A hand-set tilt hinge has to hold 0.25 N m by friction alone, shared between two washers, one on each side of a plastic lug. Design that washer; we need 200,000 a year.

Datum is the lug's seat face. The seat is a round recess of 13.2 mm, 0.4 mm deep. In it is a ring-shaped groove, 6.8 mm across inside and 10.4 mm outside, more than 5 mm deep, but parallel on its outside for only the first 3 mm. The arm's flat cheek, glass-filled nylon and 13 mm across, comes to 2.2 mm from the seat face and turns 37 degrees each way. An M4 screw runs through the middle and squeezes the stack with 240 N, falling to about 195 N as the plastics settle. At assembly the washer must stay on the lug by itself until the arm is lowered over it. It runs dry, indoors.

Each washer owes 0.125 N m. PA6 rubs dry without grease and wears slowly, and a moulding gives it a locating ring for nothing.

The body fills the 2.2 mm gap, 13 mm across with a 4.2 mm bore. Its rubbing face has a mean friction radius of 4.4 mm, so 240 N × 0.25 × 4.4 mm = 0.26 N m. After settling, with friction down to 0.2, 195 N still gives 0.17 N m. Pressure is only 240 N / 103 mm² = 2.3 MPa.

On the lug's side a spigot ring, 3 mm long and 10.3 mm across, enters the groove. It is guided on the outside with 0.1 mm of play on the diameter, and holds the washer up during assembly. Its inside stays clear of the groove's core. A 0.4 mm bevel on the rubbing face leads the arm's cheek over it.

The model, in build123d:

```python
"""Friction washer. Origin in the face that bears on the lug; it hangs there by its spigot until the arm's cheek shuts it in."""

import math
from build123d import *

DRAFT = 1
LEAD_IN = 0.4
M4_CLEAR = 4.2
WASHER_D = 13
WASHER_X = 6.6
SEAT_PLAY = 0.1
LUG_CORE_D = (6.8, 10.4)
SPIGOT_L = 3
PAD_X = 8.8


def lean(height, angle=DRAFT):
    """How far a drafted wall of that height leans."""
    return height * math.tan(math.radians(angle))


def section(points, plane=Plane.XZ):
    """A closed outline on a plane."""
    with BuildSketch(plane) as sketch:
        with BuildLine():
            Polyline(*points, close=True)
        make_face()
    return sketch.sketch


thick, outer, inner = PAD_X - WASHER_X, (LUG_CORE_D[1] - SEAT_PLAY) / 2, LUG_CORE_D[0] / 2 + 0.3
with BuildPart() as washer:
    revolve(section([(M4_CLEAR / 2, 0), (inner, 0), (inner + lean(SPIGOT_L), -SPIGOT_L), (outer - 0.3, -SPIGOT_L), (outer - lean(SPIGOT_L), 0.3 - SPIGOT_L), (outer, 0),
                     (WASHER_D / 2, 0), (WASHER_D / 2 - lean(thick), thick - LEAD_IN), (WASHER_D / 2 - LEAD_IN, thick), (M4_CLEAR / 2, thick)]), Axis.Z)

result = washer.part
```
